The removable top cover of a low towing vehicle, which drives under carts; it carries no load. Measured from the vehicle's middle, it rests on side flanges that are flat from 175 to 199 mm out, and ends at covers that start 425.5 fore and aft. Two tow pins stand at 210 fore and aft; each has a 66 mm cap that rises 3 mm above the flanges, and four M8 threads on a 64 mm square, under a beam that is level with the flanges and also bears the cover. M8 lifting eyes screw into blocks at 186 out and 402 fore and aft. Tow plates on the carts pass 23 mm above the flanges. One person takes the cover off for service. It is scraped and wiped daily, and 120 are needed a year.

Flush with the pins' caps means 3 mm, so the deck is one flat 3 mm sheet of 304, cut by laser from brushed stock. It measures 398 × 850: the width ends where the flanges' bends begin, and the length leaves 0.5 mm to each end cover.

Weight stays within one person's reach: 39.8 × 85 × 0.3 cm at 7.9 g/cm³ is about 8 kg.

Each pin's cap gets a 68 mm hole, 1 mm clear all round. The M8 screws and eyes pass through 10 mm holes, because twelve of them must line up with threads in welded and separately mounted parts. The pins' eight screws also hold the deck down, so it needs only four of its own, in the eyes' places. The eyes are for lifting only: an M8 eye stands 36 mm above the deck, and the carts' tow plates pass 20 mm above it. So in service four M8 × 16 button-head screws, whose heads are 4.4 mm high, hold the deck at these places. The eyes replace them only for a lift, and must come out again before the vehicle drives under a cart. The vehicle's model doesn't have these screws yet. The edges are deburred for the hands that lift it.

CAD program (CadQuery, mm):

```python
"""Deck."""

import cadquery as cq

SHEET = 3
WIDTH = 410
HALF = WIDTH / 2
COVER_HALF = HALF - 2 * SHEET
DECK_END = 425
DECK_HOLE = 10
EYE_X = 186
EYE_Y = 402
PIN_Y = 210
PIN_BOLTS = 64
PIN_CAP_D = 66


def grid(a, b, x=0, y=0):
    """The corners of an a by b pattern about (x, y)."""
    return [(x + i * a / 2, y + j * b / 2) for i in (-1, 1) for j in (-1, 1)]


deck = (
    cq.Workplane("XY")
    .rect(2 * COVER_HALF, 2 * DECK_END)
    .extrude(SHEET)
    .edges("|Z")
    .fillet(2)
)
holes = (
    cq.Workplane("XY")
    .pushPoints(grid(2 * EYE_X, 2 * EYE_Y))  # for M8 x 16 button-head screws; the eyes go in only for a lift
    .circle(DECK_HOLE / 2)
    .extrude(SHEET)
)
deck = deck.cut(holes)
for y in (-PIN_Y, PIN_Y):
    deck = deck.cut(cq.Workplane("XY").center(0, y).circle((PIN_CAP_D + 2) / 2).extrude(SHEET))
    deck = deck.cut(
        cq.Workplane("XY")
        .pushPoints(grid(PIN_BOLTS, PIN_BOLTS, 0, y))
        .circle(DECK_HOLE / 2)
        .extrude(SHEET)
    )

result = deck
```
